This cross frame stands between the electronics bay and the battery bay of a small ASA survey boat and holds the deck up between two large openings. 40 a year; bilge water at its foot.

Datum: centreline on the hull's floor, y out, z up, mm. Room inside the shells, half-width at height: 65 at 0, 148 at 44, 158 at 59, 171 at 138, 186 at 142, 174 at 178; ceiling at 182.

- Two girders, 5 thick and 42 high, cross it at y ±28. They are notched from above down to z 24.
- Two 20 x 20 stringers butt on its after face at y ±55, each held by a 3.5 mm screw at z 10.
- Foam blocks are glued to the after face at y 120 to 158, z 70 to 180.
- Four 4 mm leads cross at y -50 to 30, z 98 to 132. A hand must reach through to draw them.

Everything here is flat, so it is routed from 5 mm ABS, which bonds to the ASA hull with the same adhesive as the other frames. It must not be laser cut: ABS melts and chars in the beam and gives off hydrogen cyanide. Its sides stay 1 to 2 mm inside the shells; that gap takes up the forming's scatter and fills with glue.

Two slots, 5.3 mm wide and 24 mm high, rise from the bottom edge. They meet the girders' notches at z 24, so the parts lock crosswise before any glue goes in. A 3 mm cutter leaves the slots' upper corners round; they are filed square, or the frame won't come right down onto the girders.

The window is 230 x 100 mm with 20 mm corners, from z 60 to 160. Its sides stop at y 115, 5 mm short of the foam's glue faces. Its sill is 18 mm above the girders, and 22 mm remains above it as a beam under the deck. Leads and a hand pass easily.

A half-round limber hole of 8 mm radius at the centre lets bilge water through. The stringers' screws have 3.6 mm holes.

CAD program (CadQuery, mm):

```python
"""Mid bulkhead, drawn lying flat: the brief's y runs along X, its z along Y, and the thickness along Z."""

import cadquery as cq

WALL = 3
KEEL_Z = 115  # the flat of the bottom, above the skegs' tips
HULL_DEPTH = 125  # flat of the bottom to the sheer
DECK_HEIGHT = 63  # sheer to the deck's flat
FLOOR_Z = KEEL_Z + WALL
SHEER_Z = KEEL_Z + HULL_DEPTH  # deck's skirt and hull's lip both end here
DECK_Z = SHEER_Z + DECK_HEIGHT
CEILING_Z = DECK_Z - WALL
BULKHEAD_T = 5
LIMBER_R = 8
MID_BULKHEAD = [(64, FLOOR_Z), (73, 121), (147, 162), (157, 177), (170, 256), (175, 260), (185, 260), (173, 296), (164, CEILING_Z)]
MID_WINDOW = (230, 100, 228)  # width, height, middle
STRINGER, STRINGER_Y = 20, 55
GIRDER_Y = 28
SLOT_Z = 142
SLOT_PLAY = 0.3
STRINGER_ENDS = [(y, STRINGER / 2) for y in (-STRINGER_Y, STRINGER_Y)]
STRINGER_HOLE = 3.6


def frame(half, thickness):
    outline = [(y, z - FLOOR_Z) for y, z in half] + [(-y, z - FLOOR_Z) for y, z in half[::-1]]
    return (
        cq.Workplane("XY")
        .polyline(outline)
        .close()
        .extrude(thickness)
        .pushPoints([(-GIRDER_Y, 0), (GIRDER_Y, 0)])
        .rect(BULKHEAD_T + SLOT_PLAY, 2 * (SLOT_Z - FLOOR_Z))
        .cutBlind(thickness)
    )


window = (
    cq.Workplane("XY")
    .center(0, MID_WINDOW[2] - FLOOR_Z)
    .rect(*MID_WINDOW[:2])
    .extrude(BULKHEAD_T)
    .edges("|Z")
    .fillet(20)
)

result = (
    frame(MID_BULKHEAD, BULKHEAD_T)
    .cut(window)
    .pushPoints([(0, 0)])
    .circle(LIMBER_R)
    .cutBlind(BULKHEAD_T)
    .pushPoints(STRINGER_ENDS)
    .circle(STRINGER_HOLE / 2)
    .cutBlind(BULKHEAD_T)
)
```
